Needed: 30 feet a year for small robots that walk on tilled soil.

Each foot swivels freely on a steel ball stud at the end of a shin:

- Ball 6 mm, neck 3 mm, blended with a 0.5 mm fillet. A nut 7 mm across flats begins 5.3 mm above the ball's centre.
- The sole is 9.5 mm below the ball's centre.
- Tilt: at least 15° from level in every direction, while the stud of a standing leg leans up to 8° from upright.
- Load: 10.6 N on one foot. Pressure on the soil no more than 25 kPa.
- The foot must stay on when it is pulled out of soft ground, and should slide off the edges of clods instead of catching.
- Neighbouring feet come within 70 mm of each other, centre to centre.
- Soil and grit all round; it will be greased once, at assembly.

Pressure sets the diameter. A 30 mm disc with a 1.5 mm chamfer has a flat sole 27 mm across: 10.6 N / 573 mm² = 19 kPa. It leaves 40 mm to the next foot.

From a 3.5 mm rim the top rises as a cone to the socket, so soil and clods slide off and weight stays low. The chamfer keeps the sole's edge from catching.

The ball sits in a 6.1 mm bore and bears on the drill's 118° cone, with 6 mm of solid metal beneath. To hold it, a lip 0.8 mm thick is turned straight and then rolled 30° over the ball at assembly. The opening shrinks to about 5.3 mm, so the foot can't pull off, and the ball still tilts 29° before its neck touches; 15° + 8° = 23° is needed. Grease goes in before the lip is closed.

Rolling needs a ductile metal, hence 6061 in the T4 temper; T6 would be likelier to crack.

The part in build123d (millimetres):

```python
"""Foot. Conical sole that swivels on the stud; its lip is rolled over the ball."""

import math
from build123d import *

BALL_D = 6
FOOT_D, ANKLE_H, RIM_H, RIM_CHAMFER, CONE_TOP_D = 30, 9.5, 3.5, 1.5, 9
SOCKET_D, SOCKET_LIP, LIP_WRAP, DRILL_POINT = 6.1, 0.8, 30, 118  # the socket is packed with waterproof grease and its lip rolled 30 degrees over the ball
SEAT_TIP = -BALL_D / 2 / math.sin(math.radians(DRILL_POINT / 2))  # the ball bears in the drill's cone
SEAT_RIM = SEAT_TIP + SOCKET_D / 2 / math.tan(math.radians(DRILL_POINT / 2))


def foot_cone():
    """Half the section of the foot below its lip."""
    with BuildSketch(mode=Mode.PRIVATE) as section:
        Polygon((0, -ANKLE_H), (FOOT_D / 2 - RIM_CHAMFER, -ANKLE_H), (FOOT_D / 2, RIM_CHAMFER - ANKLE_H), (FOOT_D / 2, RIM_H - ANKLE_H),
                (CONE_TOP_D / 2, 0), (SOCKET_D / 2, 0), (SOCKET_D / 2, SEAT_RIM), (0, SEAT_TIP), align=None)
    return section.sketch


with BuildPart() as foot:
    with BuildSketch(Plane.XZ):
        add(foot_cone())
        with BuildLine():
            inner = CenterArc((0, 0), SOCKET_D / 2, 0, LIP_WRAP)
            outer = CenterArc((0, 0), SOCKET_D / 2 + SOCKET_LIP, 0, LIP_WRAP)
            Line(inner @ 0, outer @ 0)
            Line(inner @ 1, outer @ 1)
        make_face()
    revolve(axis=Axis.Z)

result = foot.part
```
